- Four of these hang two chain sheaves under the top beam of a forklift mast, one on each side of each sheave.
- All positions are from the sheave pin's axis.
- Pin: 30 mm. A keeper plate in the pin's groove is held by two M6 screws, 18 mm to either side and 24.3 mm above the axis.
- Sheave: 120 mm across and 36.8 mm wide.
- Beam: underside 76.9 mm above the axis, front face 4.65 mm behind it, 88.9 mm deep and 38.1 mm high.
- Each chain pulls 11.2 kN on both strands, so each cheek carries 11.2 kN downward.
- The sheave turns at every lift, in grease and dust.
- 1,200 a year.

The pin hangs almost under the beam's front edge, so the pull tries to peel the joint open. The cheek therefore widens upward to 80 mm along the beam's underside, and a tongue reaches 32 mm up the front face for a second weld.

It is laser-cut from 15.88 mm S355. The pull acts 45 mm ahead of the joint's middle. Even without the tongue, bending gives 11,200 × 45 / 17,100 mm³ = 29 MPa and tension 9 MPa.

Below the pin, 15 mm of steel remains. Tearing it out would take shear on two faces of 15 × 15.88 mm, which see 24 MPa. The pin's hole is finished to 30 mm. Both keeper threads are in every cheek, so one shape fits all four places.

The part in OpenSCAD (millimetres):

```openscad
// Sheave cheek.

$fn = 96;

T16 = 15.88;
T38 = 38.1;
PIN_D = 30;
PIN_GROOVE = 4;
KEEPER_HOLES = [[13, -18], [13, 18]];
CHANNEL = [120.65, 57.15, 15.875];
MAST_FRONT = -235;
INNER_Z = [75, 1965];
MAST_BACK = MAST_FRONT + CHANNEL[0];
RAM_X = -62;
SHEAVE_R = 57;
SHEAVE_Z = 1850;
SHEAVE_X = RAM_X - SHEAVE_R;
CROSSHEAD_Z = INNER_Z[1] - T38;

high = CROSSHEAD_Z - SHEAVE_Z;

function xy(c) = [c[0], c[1]];
function unit(v) = v / norm(v);

// Points of a tangent arc of radius r at the convex corner p, between its neighbours a and b.
function corner_arc(a, p, b, r) =
    let (
        back = unit(a - p),
        on = unit(b - p),
        half = acos(back * on) / 2,
        inward = unit(back + on),
        centre = p + inward * r / sin(half),
        middle = atan2(-inward[1], -inward[0]),
        steps = ceil($fn * (180 - 2 * half) / 360)
    )
    [for (i = [0 : steps])
        let (angle = middle + (90 - half) * (2 * i / steps - 1))
        centre + r * [cos(angle), sin(angle)]];

// A closed outline of corners [u, v, radius], counter-clockwise.
module outline(corners) {
    n = len(corners);
    polygon([
        for (k = [0 : n - 1])
            let (
                c = corners[k],
                a = xy(corners[(k + n - 1) % n]),
                b = xy(corners[(k + 1) % n])
            )
            each (c[2] > 0 ? corner_arc(a, xy(c), b, c[2]) : [xy(c)])
    ]);
}

// Holes of the keeper plate that stands in the groove of the pin.
module keeper_holes(pin, angle) {
    rotate(angle)
        translate([pin / 2 - PIN_GROOVE + 0.3, 0])
            for (c = KEEPER_HOLES)
                translate(c) circle(d = 6);
}

module sheave_cheek() {
    translate([0, T16, 0])
        rotate([90, 0, 0])
            linear_extrude(height = T16)
                difference() {
                    outline([
                        [-28, -30, 25],
                        [30, -30, 25],
                        [85, high, 0],
                        [MAST_BACK - SHEAVE_X, high, 0],
                        [MAST_BACK - SHEAVE_X, high + 32, 0],
                        [-28, high + 32, 15]
                    ]);
                    circle(d = PIN_D);
                    keeper_holes(PIN_D, 90);
                }
}

sheave_cheek();
```
